- Hangs a gripper below a bridge on a robot's tool.
- Datum: the bridge's underside; distances run down.
- Bridge, 16 thick: a hole for one M8 x 30 screw from above, and a hole and a slot for 3 mm pins, 14.5 apart about the centre.
- Crosspiece: its top face is 193 down. One countersunk M6 x 25 screw comes up through its 8 mm, and it has the same pair of pin holes, in line with the upper ones.
- A fixed bar runs past with its face 12 mm from the stem's axis.
- The held part weighs 5 kg, 302 down. In the hardest stop, with the stem turned level, it pushes sideways with 100 N.
- The gripper may not twist out of line. Weight should stay low.
- Clean, dry hall. One piece a year.

The passing bar limits the stem to less than 24 mm across. A 20 mm round bar of 6061-T6 leaves 2 mm of air and needs only facing and tapping on the lathe.

The worst bending is at the top: 100 N x 302 mm is 30 N m. With the screw and pin holes taken out, the section there sees about 44 MPa, which the alloy carries easily.

The central screws clamp each end but would let the gripper turn. Two 3 mm dowels at each end stop that. They are pressed into holes 7 mm deep, reamed in a jig so that both pairs lie in one plane. At 14.5 mm apart they clear the M8 thread and still leave 1.2 mm of metal outside. The upper thread takes 14 mm of M8 and the lower 17 mm of M6, each drilled deeper for the tap's lead.

The model, in CadQuery:

```python
"""Stem."""

import math
import cadquery as cq

PITCH = {2.5: 0.45, 3: 0.5, 4: 0.7, 5: 0.8, 6: 1, 8: 1.25, 9.728: 0.907, 10: 1.5, 12: 1.5, 16: 2, 17: 1}
LEAD_IN = 0.5
STEM_D = 20
STEM_L = 193
STEM_PINS = 14.5
PIN_IN = 6


def tap(m, engaged):
    """Blind threads, with room under the screw's tip for the tap's lead."""
    return engaged + math.ceil(3.5 * PITCH[m])


pins = [(-STEM_PINS / 2, 0), (STEM_PINS / 2, 0)]

stem = (
    cq.Workplane("XY")
    .circle(STEM_D / 2)
    .extrude(-STEM_L)
    .faces("<Z or >Z")
    .edges()
    .chamfer(LEAD_IN)
    .faces(">Z")
    .workplane(origin=(0, 0, 0))
    .hole(8, tap(8, 14))
    .faces("<Z")
    .workplane(origin=(0, 0, -STEM_L))
    .hole(6, tap(6, 17))
    .faces(">Z")
    .workplane(origin=(0, 0, 0))
    .pushPoints(pins)
    .hole(3, PIN_IN + 1)
    .faces("<Z")
    .workplane(origin=(0, 0, -STEM_L))
    .pushPoints(pins)
    .hole(3, PIN_IN + 1)
)

result = stem
```
